- Covers a cooling vent in an earthed 13.56 MHz enclosure: air passes, RF stays in.
- Dimensions in mm from the vent's centre.
- Panel: flat aluminium with a round opening of 114.
- Fan: frame 119.5 square with corners of radius 7. It clamps the part against the panel with four M4 fasteners on a 104.8 square. Its hub, 52 across, and four struts, 4 wide, lie flat on the part.
- The part has to touch the panel's bare metal all round the opening.
- Openings: 5 across at most.
- Flow: 0.008 m³/s of room air at 10 to 40 °C. The fan can build up 70 Pa, which is 0.7 N over the opening.
- It is vacuumed clean in service.
- There is no money for a dedicated die.
- Each box has two, one in the top and one in the door: 400 a year.

The vent needs many small holes in a thin conductive sheet, without a dedicated die. A turret punch makes them in 0.8 mm 5052-H32: one hit for each coarse hole, and a cluster tool for the fine ones.

The outline copies the fan's frame, 119.5 square with 7 mm corners, so the fan presses the sheet to the panel all round. Four 4.5 mm holes pass the fasteners.

There are 161 holes of 3.2 on a 7.5 pitch, with 805 holes of 1.6 in the rows between them. The coarse holes alone open 1,300 mm². The fine ones raise that to about 2,900 mm². The fan's hub and struts cover about 800 mm² of it, so the air passes through the other 2,100 mm² at 0.008/0.0021 = 3.8 m/s.

Both sizes are below the 5 mm limit. The narrowest web, between fine holes 2.5 apart, is 0.9 mm. That is just over one sheet thickness, which punching needs. With only 0.7 N of air load the sheet needs no ribs.

CAD program (build123d, mm):

```python
"""Screen."""

from build123d import *

M4_CLEAR = 4.5
FAN = 119.5
FAN_PITCH = 104.8
SCREEN = 0.8
CELL = 7.5
CELL_HOLE = 3.2
FINE_HOLE = 1.6


def square(centre, pitch):
    return [(centre[0] + s * pitch / 2, centre[1] + t * pitch / 2) for t in (-1, 1) for s in (-1, 1)]


SCREEN_CELLS = [(i * CELL, j * CELL) for j in range(-7, 8) for i in range(-7, 8) if i * i + j * j <= 50]
CELL_FINE = [(i * CELL / 3 - CELL / 2, j * CELL / 3 - CELL / 2) for i in range(3) for j in range(3) if i * j == 0]

holes = [(p, CELL_HOLE) for p in SCREEN_CELLS] + [(p, M4_CLEAR) for p in square((0, 0), FAN_PITCH)]
holes += [((x + u, y + v), FINE_HOLE) for x, y in SCREEN_CELLS for u, v in CELL_FINE]
blank = RectangleRounded(FAN, FAN, 7).wire()
with BuildPart() as screen:
    extrude(Face(blank, [Pos(p) * Wire.make_circle(d / 2) for p, d in holes]), SCREEN, dir=(0, 0, 1))

result = screen.part
```
